A robot's wrist is turned by a strain-wave gear, whose thin steel cup is bolted by its bottom to the wrist. This part presses the cup's bottom down and centres it. Heights are from the wrist's seat, toward the cup's open end.

- Cup bottom: 4 mm thick, 16 mm bore, 32 mm boss, eight 5.5 mm holes on a 24 mm circle.
- Wrist: 16 mm bore, 5 mm deep below the seat, and eight M5 threads on the same circle.
- Cup inside: 48.6 mm across. The input shaft's end turns 18.3 mm above the seat.
- Peak torque through the joint: 56 N m, both ways.
- It runs in grease and goes in through the cup.
- 2,000 a year.

The cup's bottom must be gripped evenly, because screw heads straight on it would load it in eight spots. A solid disc with a spigot does both jobs, and it is a plain turned piece in C45 with one ring of drilled holes.

The spigot is 15.98 mm across and 8 mm long. It passes through the cup's 4 mm bottom and another 4 mm into the wrist's bore, so one diameter lines up both. It stops 1 mm short of the bore's floor, so the disc is sure to seat on the cup.

The disc matches the cup's 32 mm boss and is 5 mm thick. With M5 heads on top the stack ends 14 mm above the seat, 4.3 mm below the turning shaft. Eight screws at about 10 kN hold 8 × 10 × 0.15 × 12 = 144 N m by friction, against 56, so the 5.5 mm holes never carry shear.

The model, in build123d:

```python
"""Flexspline clamp. Z points toward the cup's open end, and the wrist's seat lies at Z = CUP_Y, not at 0."""

import math
from collections import namedtuple
from build123d import *

DRAFT = 2
EDGE = 0.5
SLIP = 0.02
CLEAR = {3: 3.4, 4: 4.5, 5: 5.5, 6: 6.6, 8: 9, 10: 11, 12: 13.5, 16: 18}
PLANES = dict(X=Plane.YZ, Y=Plane.ZX, Z=Plane.XY)
Cut = namedtuple("Cut", "kind way at d depth more", defaults=[None])  # a machined feature; way: the side that the tool comes from
CUP_Y = 42


def axis_of(way):
    return PLANES[way[1]].z_dir * (1 if way[0] == "+" else -1)


def facing(way, at=(0, 0, 0), turn=0):
    """A place at a point, with its Z along way, turned about that Z."""
    return Plane(at, x_dir=PLANES[way[1]].x_dir, z_dir=axis_of(way)).location * Rot(0, 0, turn)


def circle(axis, centre, pcd, angles, first=0):
    """Points on a bolt circle; angles: a count, or a list."""
    angles = [360 * k / angles for k in range(angles)] if isinstance(angles, int) else angles
    return [tuple((facing("+" + axis, centre, first + a) * Pos(pcd / 2, 0)).position) for a in angles]


def drilled(way, at, d, depth):
    return Cut("drill", way, at, d, depth)


def hole_depth(cut):
    """How deep the drill's full diameter goes."""
    return cut.depth + {"tap": 2 * (cut.more or 0), "ream": cut.more, "drill": 0}[cut.kind]


def drill_size(cut):
    return round(20 * (cut.d - {"tap": cut.more, "ream": 0.2, "drill": 0}[cut.kind])) / 20


def cutters(cuts):
    """The solids that the features take away."""
    for cut in cuts:
        r, h = cut.d / 2, cut.depth
        if cut.kind in ("face", "slot"):
            start = sum(cut.at[0])
            yield [slab(cut.more, cut.way[1], start, start + h * sum(axis_of(cut.way)), draft=0)]
            continue
        if cut.kind in ("tap", "ream", "drill"):
            core, deep = drill_size(cut) / 2, hole_depth(cut)
            profile = [*dict.fromkeys([(0, 0.2), (r, 0.2), (r, -h), (core, -h), (core, -deep), (0, -deep - core * math.tan(math.radians(20)))])]
        elif cut.kind == "seat":
            profile = [(0, 0), (r, 0), (r, h - EDGE), (r + EDGE, h), (0, h)]
        else:
            profile = [((cut.more or 0) / 2, 0), (r, 0), (r, h), ((cut.more or 0) / 2, h)]
        tool = spun(profile)
        yield [facing(cut.way, p) * tool for p in cut.at]


def machine(cuts):
    """Takes the features from the piece that is being built."""
    for tools in cutters(cuts):
        add(tools, mode=Mode.SUBTRACT, clean=False)


def tangents(rounds, grow=0):
    """For circles (a, b, radius; negative for a hollow), counter-clockwise: start, middle and end of the arc that a taut line leaves on each."""
    rounds = [(a, b, r + grow) for a, b, r in rounds]
    normals = [math.atan2(q[1] - p[1], q[0] - p[0]) - math.acos((p[2] - q[2]) / math.dist(p[:2], q[:2])) for p, q in zip(rounds, rounds[1:] + rounds[:1])]
    arcs = []
    for k, (a, b, r) in enumerate(rounds):
        swept = (normals[k] - normals[k - 1]) % math.tau - (math.tau if r < 0 else 0)
        arcs.append([(a + r * math.cos(t), b + r * math.sin(t)) for t in (normals[k - 1] + f * swept for f in (0, 0.5, 1))])
    return arcs


def outline(rounds, axis="Z", at=0, grow=0):
    """That line as a wire across the axis. a and b are the other two of x, y and z, in this order."""
    k = "XYZ".index(axis)
    arcs = [[(*p[:k], at, *p[k:]) for p in arc] for arc in tangents(rounds, grow)]
    return Wire([e for arc, after in zip(arcs, arcs[1:] + arcs[:1]) for e in (Edge.make_three_point_arc(*arc), Edge.make_line(arc[2], after[0]))])


def slab(rounds, axis, start, end, draft=DRAFT, edge=0, grow=0):
    """An outline drawn along the axis with draft; edge rounds its far rim."""
    solid = Solid.make_loft([outline(rounds, axis, start, grow), outline(rounds, axis, end, grow - abs(end - start) * math.tan(math.radians(draft)))], ruled=True)
    return solid.fillet(edge, solid.faces().sort_by(getattr(Axis, axis))[-1 if end > start else 0].edges()) if edge else solid


def half_section(profile):
    """A sketch of points (radius, height, and a corner radius if it has one)."""
    with BuildSketch(Plane.XZ) as half:
        with BuildLine():
            Polyline(*[p[:2] for p in profile], close=True)
        make_face()
        for r, h, corner in (p for p in profile if len(p) == 3):
            fillet(half.vertices().sort_by_distance((r, h, 0))[0], corner)
    return half.sketch


def spun(profile, way="+Z", at=(0, 0, 0)):
    return facing(way, at) * Solid.revolve(half_section(profile).face(), 360, Axis.Z)


def broken(profile, size=0.3):
    """A turned profile, counter-clockwise, with its square outer corners chamfered."""
    out = []
    for a, b, c in zip(profile[-1:] + profile[:-1], profile, profile[1:] + profile[:1]):
        u, v = Vector(b) - Vector(a), Vector(c) - Vector(b)
        if b[0] > 0 and u.normalized().cross(v.normalized()).Z > 0.99 and min(u.length, v.length) > 2.5 * size:
            out += [tuple(Vector(b) - u.normalized() * size)[:2], tuple(Vector(b) + v.normalized() * size)[:2]]
        else:
            out.append(b)
    return out


def stepped(outside, inside=None, edge=0.3):
    """A turned profile from two lists of height, diameter, height, diameter ... height."""
    side = lambda s: [(s[k] / 2, s[k + j]) for k in range(1, len(s), 2) for j in (-1, 1)]
    return broken(side(outside) + side(inside or (outside[0], 0, outside[-1]))[::-1], edge) if edge else side(outside) + side(inside or (outside[0], 0, outside[-1]))[::-1]


CUP_PCD = 24


def ring_of(z, pcd, count, first=0):
    return circle("Z", (0, 0, z), pcd, count, first)


def groove(inner, outer, start, width):
    return [(inner / 2, start), (outer / 2, start), (outer / 2, start + width), (inner / 2, start + width)]


CUP_CLAMP = stepped((CUP_Y - 4, 16 - SLIP, CUP_Y + 4, 32, CUP_Y + 9))
CUP_CLAMP_CUTS = [drilled("+Z", ring_of(CUP_Y + 9, CUP_PCD, 8), CLEAR[5], 5.5)]
profile = CUP_CLAMP
cuts = CUP_CLAMP_CUTS
recess = None

with BuildPart() as piece:
    revolve(half_section(profile), Axis.Z)
    if recess:
        revolve(half_section(groove(*recess)), Axis.Z, mode=Mode.SUBTRACT)
    machine(cuts)

result = piece.part
```
